This is the hard centre of a toy truck's wheel, turning on a fixed-length axle between the truck's body and an end cap. Distances are outward from the body's side face.

- Axle: 5 mm steel wire. Its ends are knurled to 5.25 mm across to grip the caps, and the wheel must slide on over them.
- Cap: 12 mm across and 9 mm long, with its inner face at 11 mm. Allow about 1 mm of side play.
- Tyre: soft rubber, 16 mm wide, centred at 9.5 mm. Its bore is 22.5 mm across and 13.4 mm wide, with a bead in the middle 17.5 mm across and 2.3 mm wide. It must never rub the body.
- A child may pull the tyre sideways with 90 N, or lean on the wheel with 100 N.
- 120,000 a year, at low unit cost.

At 120,000 a year an ABS moulding is the cheap way to get this shape, with two slides forming the tyre's seat.

The seat is 23.5 mm across, so the tyre is stretched by 0.5 mm in radius. Flanges 1.25 mm high stand on both sides, and a channel 2.5 mm deep takes the bead. Together they resist the sideways pull.

Solid plastic under the seat would sink, so both faces are deeply dished and the walls stay near 2 mm. The outer dish has a well about 14 mm across, which gives the 12 mm cap room.

The hub's bore is 5.4 mm, opening slightly toward the body for draft. It is 10 mm long in the 11 mm space, which gives the 1 mm of play. The hub stands 1 mm beyond the rim's inner edge, so it touches the body first and keeps the tyre 1 mm away when the wheel runs square.

CAD program (FreeCAD, mm):

```python
"""Rim. +z is the outer face; z = 0 is the middle of the tyre, 9.5 mm out from the body's side face."""

from math import radians, sin, tan

import FreeCAD as App
import Part
from FreeCAD import Vector

RIM_R, RIM_HALF, FLANGE_T, LIP_R, LIP_H, DISH_R, RIM_EDGE_R = 13, 8, 1.3, 11.3, 0.5, 9.75, 0.5
RIM_WALL, HUB_R, HUB_PROUD, DRAFT, BORE_TAPER = 2, 4.5, 1, 1, 0.1
SEAT_R, SEAT_HALF = DISH_R + RIM_WALL, RIM_HALF - FLANGE_T
CHANNEL_R, CHANNEL_HALF = 9.25, 1.25
WELL_R, DISH_FLOOR = CHANNEL_R - RIM_WALL, CHANNEL_HALF + RIM_WALL  # the cap stands in a well in the dish's floor
AXLE_BORE = 5.4


def mirrored(points):
    """The corners (r, z) of a wheel's section, on the other side of the tread's middle."""
    return [(r, -z) for r, z in points]


def corner_arc(before, corner, after, radius):
    """The start, middle and end of the arc that rounds a corner between its two neighbours."""
    back, ahead = (before - corner).normalize(), (after - corner).normalize()
    half = back.getAngle(ahead) / 2
    reach = radius / tan(half)
    middle = corner + (back + ahead).normalize() * (radius / sin(half) - radius)
    return corner + back * reach, middle, corner + ahead * reach


web, lean = RIM_WALL / 2, RIM_HALF * tan(radians(DRAFT))
ledge, boss = RIM_HALF - LIP_H, -RIM_HALF - HUB_PROUD
floor = [(WELL_R - lean, web), (WELL_R, DISH_FLOOR), (DISH_R - lean, DISH_FLOOR)]
seat = [(RIM_R, RIM_HALF), (RIM_R, SEAT_HALF + lean), (SEAT_R, SEAT_HALF), (SEAT_R, CHANNEL_HALF + lean), (CHANNEL_R, CHANNEL_HALF)]
roots = [(SEAT_R, SEAT_HALF), (CHANNEL_R, CHANNEL_HALF)]
outline = [
    (AXLE_BORE / 2, web), (AXLE_BORE / 2 + BORE_TAPER, boss), (HUB_R - lean, boss), (HUB_R, -web),
    *mirrored(floor), (DISH_R, -RIM_HALF), *mirrored(seat), *reversed(seat),
    (LIP_R + LIP_H / 2, RIM_HALF), (LIP_R, ledge), (DISH_R, ledge), *reversed(floor),
]
radii = {point: RIM_WALL / 2 for point in [*floor, *mirrored(floor), (HUB_R, -web)]}
for point in [*roots, *mirrored(roots), (DISH_R, ledge), (LIP_R, ledge), (RIM_R, RIM_HALF)]:
    radii[point] = RIM_EDGE_R

# the section starts and ends at the bore's sharp upper corner
points = [Vector(r, 0, z) for r, z in outline]
edges, last = [], points[0]
for i in range(1, len(points)):
    if outline[i] in radii:
        start, middle, end = corner_arc(points[i - 1], points[i], points[(i + 1) % len(points)], radii[outline[i]])
        edges.append(Part.LineSegment(last, start).toShape())
        edges.append(Part.Arc(start, middle, end).toShape())
        last = end
    else:
        edges.append(Part.LineSegment(last, points[i]).toShape())
        last = points[i]
edges.append(Part.LineSegment(last, points[0]).toShape())

section = Part.Face(Part.Wire(edges))
rim = section.revolve(Vector(0, 0, 0), Vector(0, 0, 1), 360)

result = rim
Part.show(result)
```
